The outer plate of a cleaning robot's right track closes the track frame and carries the brush arms. Positions are (rearward, up) in mm from the drive shaft's axis; the glass is at -56.

On the inner face:
- shaft bearing 15 x 24 x 5 at (0, 0), free to slide, about 300 N
- two spacer bars at (147, 8) and (267, 8), each with a 12 mm spigot 3 mm long and an M8 screw; they locate the plate and take a 200 N lifting handle
- tie rod, M6, at (207, 8)
- tension bar, M8, at (372, 8)
- idler axle, M8, at (448, 0), adjustable from 430 to 454

On the outer face:
- arm pivots, M6 screws, at (36, 14) and (470, 28)
- arm stops, M5, at (36, 31.5), (36, -3.5) and (437, 45)

Stay 20 mm above the glass. Outdoors, wet. 300 a year.

Everything here hangs on hole positions, so the part is flat 6.35 mm 6061-T6: laser cut for the outline, then milled in one set-up for seats and threads.

The bearing seat is 24.01 mm wide, a sliding fit, and 5.4 mm deep. That gives a 5 mm bearing 0.4 mm of end play and leaves a thin lip round a 20 mm hole. The spigot seats are 3.4 mm deep, so the bars' shoulders, not the spigots' ends, meet the plate.

The idler's slot is 8.4 mm wide with 24 mm between its end centres, which covers the adjustment. Pivot and stop screws thread into the plate, with about one diameter of grip.

The plate is 520 mm long and runs from 22 below the shaft to 39 above. Its rear end rises to 68 to hold the stop at 45; the front rises to 53. Three spare 5.5 mm holes are cut as well. Black anodising protects it.

The model, in OpenSCAD:

```openscad
// Side plate right. x runs rearward and y up; the drive shaft's axis is at x = -230, y = 0. The finished plate's inner face is z = 0.

$fn = 96;
eps = 0.01;

PLATE = 6.35;
CLEAR_5 = 5.5;
CLEAR_6 = 6.6;
CLEAR_8 = 9;
BEARING_6802 = [15, 24, 5, 17.9];  // bore, outside, width, inner ring
SEAT_6802 = BEARING_6802[1] + 0.01;  // H7: the drive shaft's bearings are tight on the shaft only
LEAD_IN = 0.5;
TRACK_PITCH = 8;
TRACK_TEETH = 150;
WHEEL_TEETH = 38;
AXLE_Z = 56;
DRIVE_Y = -230;
WHEELBASE = (TRACK_TEETH - WHEEL_TEETH) * TRACK_PITCH / 2;
IDLER_Y = DRIVE_Y + WHEELBASE;
BAR_Z = 64;
SPIGOT_D = 12;
SPIGOT_SEAT = 3.4;
HANDLE_Y = -23;
HANDLE_PITCH = 120;
BAR_YS = [HANDLE_Y - HANDLE_PITCH / 2, HANDLE_Y + HANDLE_PITCH / 2];
TENSION_Y = 142;
TENSION_TRAVEL = 6;
SPARE_HOLE_PITCH = 38;
SIDE_Z0 = 34;
SIDE_Z1 = 95;
SIDE_LIP_D = 20;
SIDE_SEAT = BEARING_6802[2] + 0.4;  // the drive shaft's end play
FRONT_EAR = [-268, -220, 109];  // from y, to y, top
REAR_EAR = [196, 252, 124];
FRONT_PIVOT = [-194, 70];
REAR_PIVOT = [240, 84];
FRONT_STOPS = [[0, 17.5], [0, -17.5]];
REAR_STOPS = [[-33, 17]];
PIVOT_M = 6;
STOP_M = 5;
CORNER_R = 6;

SPIGOTS = [for (y = BAR_YS) [y, BAR_Z - AXLE_Z]];


// Plain holes at each place.
module holes(places, d) {
    for (p = places) translate(p) circle(d = d);
}


// Bore from the inner face, with a chamfered mouth.
module seat(d, depth) {
    rotate_extrude()
        polygon([
            [0, -eps],
            [d / 2 + LEAD_IN + eps, -eps],
            [d / 2, LEAD_IN],
            [d / 2, depth],
            [0, depth]
        ]);
}


// Holes that both plates of a track share, about the axles' height.
module track_plate_holes() {
    holes(concat(SPIGOTS, [[TENSION_Y, BAR_Z - AXLE_Z]]), CLEAR_8);
    holes([[HANDLE_Y, BAR_Z - AXLE_Z]], CLEAR_6);
    hull()
        for (s = [-1, 1])
            translate([IDLER_Y - TENSION_TRAVEL + s * 2 * TENSION_TRAVEL, 0])
                circle(d = 8.4);
}


module outline() {
    // rounds the inner and the outer corners
    offset(r = CORNER_R) offset(r = -2 * CORNER_R) offset(delta = CORNER_R)
        translate([0, -AXLE_Z])
            polygon([
                [FRONT_EAR[0], SIDE_Z0],
                [REAR_EAR[1], SIDE_Z0],
                [REAR_EAR[1], REAR_EAR[2]],
                [REAR_EAR[0], REAR_EAR[2]],
                [REAR_EAR[0], SIDE_Z1],
                [FRONT_EAR[1], SIDE_Z1],
                [FRONT_EAR[1], FRONT_EAR[2]],
                [FRONT_EAR[0], FRONT_EAR[2]]
            ]);
}


module side_plate_right() {
    difference() {
        linear_extrude(PLATE)
            difference() {
                outline();
                track_plate_holes();
                holes([
                    for (s = [-1, 1]) [TENSION_Y, BAR_Z - AXLE_Z + s * SPARE_HOLE_PITCH / 2],
                    [IDLER_Y, BAR_Z - AXLE_Z - SPARE_HOLE_PITCH / 2]
                ], CLEAR_5);
                for (ear = [[FRONT_PIVOT, FRONT_STOPS], [REAR_PIVOT, REAR_STOPS]])
                    translate(ear[0] - [0, AXLE_Z]) {
                        holes([[0, 0]], PIVOT_M);
                        holes(ear[1], STOP_M);
                    }
                holes([[DRIVE_Y, 0]], SIDE_LIP_D);
            }
        translate([DRIVE_Y, 0, 0]) seat(SEAT_6802, SIDE_SEAT);  // seat of the 6802 bearing
        for (p = SPIGOTS) translate(p) seat(SPIGOT_D, SPIGOT_SEAT);
    }
}


side_plate_right();
```
